A bench chiller gives off its heat through an air-cooled condenser behind the front grille. This part spreads the heat from the condenser's tubes into the air. Datum: the middle of the air passage.

- Heat: 860 W into 170 m³/h of air at 25 °C, with the refrigerant condensing at no more than about 50 °C.
- Tubes: 24 copper legs, 8 mm outside once expanded in place, running across the cabinet. They lie in three upright rows, 21.65 mm apart from front to back, with eight legs at 25 mm pitch in each. The middle row starts 93.75 mm below the datum, the outer rows 81.25 mm below.
- Two end plates stand 150 mm apart.
- Height available: 216 mm. From front to back, 75 mm.
- Laboratory dust must come off with a brush from the front.

The maker builds 1,000 chillers a year, each with one condenser.

The part needs much surface in little room, so it is a pack of 75 stamped aluminium fins, 0.15 mm thick. Aluminium conducts well, is light and is soft enough to draw collars.

Each fin is 65 × 212.5 mm with 24 holes. Both faces of all fins give 2 × 75 × 0.0125 m² = 1.9 m². I estimate 36 W/K, still to be tested: 860/36 = 24 K above the room, or 49 °C.

Every hole has a drawn collar that stands against the next fin. The collars set the 2 mm pitch without spacers, fill the 150 mm between the end plates, and give the tubes a long contact. Their bore is 7.92 mm, so the tubes, expanded to 8 mm, press into them; a loose fit would leave air in the heat's way.

The rows are staggered by half a pitch, so air that passes between two tubes meets one in the next row. The fins are flat and leave gaps of 1.85 mm, with nothing but the tubes in the way of the brush.

The model, in build123d:

```python
"""Fin stack. x points to the front, y up and z along the tubes.
The origin lies 75 mm from the datum along the tubes, at the inner face of one end plate."""

from math import cos, radians
from build123d import *

UP = (Align.CENTER, Align.CENTER, Align.MIN)
WIDE_LINE = (8, 0.75)
FIN_T, FIN_PITCH, FINS, FIN_DEPTH = 0.15, 2, 75, 65
TIERS, TUBE_PITCH, STAGGER, EXPANSION = 8, 25, 30, 0.08
CONDENSER_Y = 204
LOW_TUBE_Z = 37
LINE_R = TUBE_PITCH / 2
ROW_GAP = TUBE_PITCH * cos(radians(STAGGER))
TUBES = [(CONDENSER_Y - (-1) ** tier * row * ROW_GAP, LOW_TUBE_Z + tier * TUBE_PITCH + abs(row) * LINE_R)
         for tier in reversed(range(TIERS)) for row in (-1, 0, 1)]  # as the refrigerant passes them, from the top down
FIN_H = (2 * TIERS + 1) * LINE_R
FAN_Z = (LOW_TUBE_Z + TUBES[0][1]) / 2


def fin_holes():
    return [(y - CONDENSER_Y, z - FAN_Z) for y, z in TUBES]


r = (WIDE_LINE[0] - EXPANSION) / 2
with BuildPart() as stack:
    with Locations([(0, 0, k * FIN_PITCH) for k in range(FINS)]):
        Box(FIN_DEPTH, FIN_H, FIN_T, align=UP)
    with Locations(fin_holes()):
        Cylinder(r + FIN_T, FINS * FIN_PITCH, align=UP)
        Cylinder(r, FINS * FIN_PITCH, align=UP, mode=Mode.SUBTRACT)

result = stack.part
```
